- Holds a robot's charging socket and the hinge of the flap that covers it; 3,000 a year.
- Datum: middle of the flap's hinge axis; x across, y forward into the robot, z up.
- Rear panel: four bosses for 3.5 mm tapping screws end at y 21.5, at x ±50, z 25 and 46.
- Socket: M16 thread with a nut, at x 0, z 32, facing rearward. A plug is pushed in with about 50 N.
- Flap: 80 wide, from z −24 to 64, opening downward through 90 degrees. Shut, its inner face is at y −4 near z 56.
- Flap's lugs: outer faces at x ±13.9, turning on a 3 mm spring pin 36 long. Outside each lug a rubber ring of 2 mm cord is to be squeezed to 1.6, so that the flap stays where it is left.
- The flap needs a stop at both ends. Dry rooms.

Socket, hinge and stops must agree with each other, so I take them all from one piece of 1.5 mm steel. It lies on the four bosses. Pushing a plug in pulls on their screws, on the lower two with about 17 N each.

Two ears fold rearward with their inner faces at x ±15.5. That leaves the rings their 1.6 mm beside the lugs. The pin's 3 mm holes are reamed in line after bending, because two separately cut holes would not line up well enough for a pressed pin.

At the top a tongue 16 mm wide folds back to the flap's inner face and stops it shut. The lower edge of the plate stops it open. The blank is laser cut, with a 16.2 mm hole for the socket. The ears stand close together, so their bends need a gooseneck punch. Zinc plating finishes it.

The part in FreeCAD (millimetres):

```python
"""Socket plate. It holds the charging socket and the flap's pin; the tongue at its top stops the shut flap, and its lower edge the open one.

The origin here is on the floor under the robot's drive axle; the middle of the flap's hinge axis lies at x 0, y -255.5, z 328."""

import math
import FreeCAD as App
import Part
from FreeCAD import Vector

X, Y, Z = Vector(1, 0, 0), Vector(0, 1, 0), Vector(0, 0, 1)
HANDS = (1, -1)  # right, left
FLAP_H = 88
FLAP_Z = 348
FLAP_PIVOT = (-255.5, 328)  # y, z
SPRING_PIN_D = 3
FLAP_EAR_X = 15.5
FLAP_EAR_R = 4.5
SOCKET_Y, SOCKET_Z, SOCKET_T = -234, 360, 1.5
SOCKET_BOSSES = [(s * 50, z) for s in HANDS for z in (353, 374)]
CLEAR = {3: 3.4, 4: 4.5, 5: 5.5, 6: 6.6, 2.9: 3.3, 3.5: 4.2}


def outline(points, place):
    """A face through corners (u, v) or (u, v, radius)."""
    corners = []
    for before, here, after in zip([points[-1], *points], points, [*points[1:], points[0]]):
        p = place(*here[:2])
        if len(here) < 3 or not here[2]:
            corners.append([p])
            continue
        a, b = (place(*before[:2]) - p).normalize(), (place(*after[:2]) - p).normalize()
        half = a.getAngle(b) / 2
        run = here[2] / math.tan(half)
        corners.append([p + a * run, p + (a + b).normalize() * (here[2] * (1 / math.sin(half) - 1)), p + b * run])
    edges = []
    for corner, following in zip(corners, [*corners[1:], corners[0]]):
        if len(corner) == 3:
            edges.append(Part.Arc(*corner).toShape())
        if (following[0] - corner[-1]).Length > 1e-6:
            edges.append(Part.makeLine(corner[-1], following[0]))
    return Part.Face(Part.Wire(edges))


def both(half):
    """The whole outline of a right half that starts and ends on the centre line."""
    return [*half[1:-1], *((-p[0], *p[1:]) for p in half[-2:0:-1])]


def oblong(u0, u1, v0, v1, radius=0):
    return [(u0, v0, radius), (u1, v0, radius), (u1, v1, radius), (u0, v1, radius)]


def bent(line, thickness, radius):
    """The section of a sheet that is bent along this middle line."""
    points, sides = [Vector(u, v, 0) for u, v in line], {1: [], -1: []}
    ways = [(b - a).normalize() for a, b in zip(points, points[1:])]
    for p, a, b in zip(points, [ways[0], *ways], [*ways, ways[-1]]):
        mitre, turn = Z.cross(a + b) * (1 / (1 + a.dot(b))), a.cross(b).z
        for side, corners in sides.items():
            q = p + mitre * (side * thickness / 2)
            corners.append((q.x, q.y, 0 if abs(turn) < 1e-6 else radius + thickness * (turn * side < 0)))
    return sides[1] + sides[-1][::-1]


def along_x(points, x0, x1):
    """A (y, z) outline drawn out from x0 to x1."""
    return outline(points, lambda u, v: Vector(x0, u, v)).extrude(X * (x1 - x0))


def along_y(points, y0, y1):
    """An (x, z) outline drawn out from y0 to y1."""
    return outline(points, lambda u, v: Vector(u, y0, v)).extrude(Y * (y1 - y0))


def along_z(points, z0, z1):
    return outline(points, lambda u, v: Vector(u, v, z0)).extrude(Z * (z1 - z0))


SOCKET_SEATS = [Vector(x, SOCKET_Y, z) for x, z in SOCKET_BOSSES]

y, z = FLAP_PIVOT
middle, top, ear = SOCKET_Y + SOCKET_T / 2, FLAP_Z + FLAP_H / 2 - 8, FLAP_EAR_X + SOCKET_T / 2
flap = -259.61  # y of the lower shell's inner face at the tongue

plate = along_y(both([(0, z - FLAP_EAR_R), (FLAP_EAR_X - 3, z - FLAP_EAR_R), (FLAP_EAR_X - 3, z + 15, 3), (58, z + 15, 5), (58, top - 2.25, 5), (0, top - 2.25)]), SOCKET_Y, SOCKET_Y + SOCKET_T)
tongue = along_x(bent([(middle, top - 8), (middle, top), (flap, top)], SOCKET_T, SOCKET_T), -8, 8)
ears = along_z(bent([(-ear, y - 10), (-ear, middle), (ear, middle), (ear, y - 10)], SOCKET_T, SOCKET_T), z - 10, z + 10)
ears = ears.common(along_x(oblong(y - FLAP_EAR_R + 0.3, SOCKET_Y + 10, z - FLAP_EAR_R, z + FLAP_EAR_R, 4.1), -30, 30))
part = plate.fuse(tongue).fuse(ears).removeSplitter()

holes = [
    Part.makeCylinder(SPRING_PIN_D / 2, 60, Vector(-30, y, z), X),
    Part.makeCylinder(16.2 / 2, SOCKET_T, Vector(0, SOCKET_Y, SOCKET_Z), Y),
    *[Part.makeCylinder(CLEAR[3.5] / 2, SOCKET_T, p, Y) for p in SOCKET_SEATS],
]
for hole in holes:
    part = part.cut(hole)

result = part.removeSplitter()
Part.show(result)
```
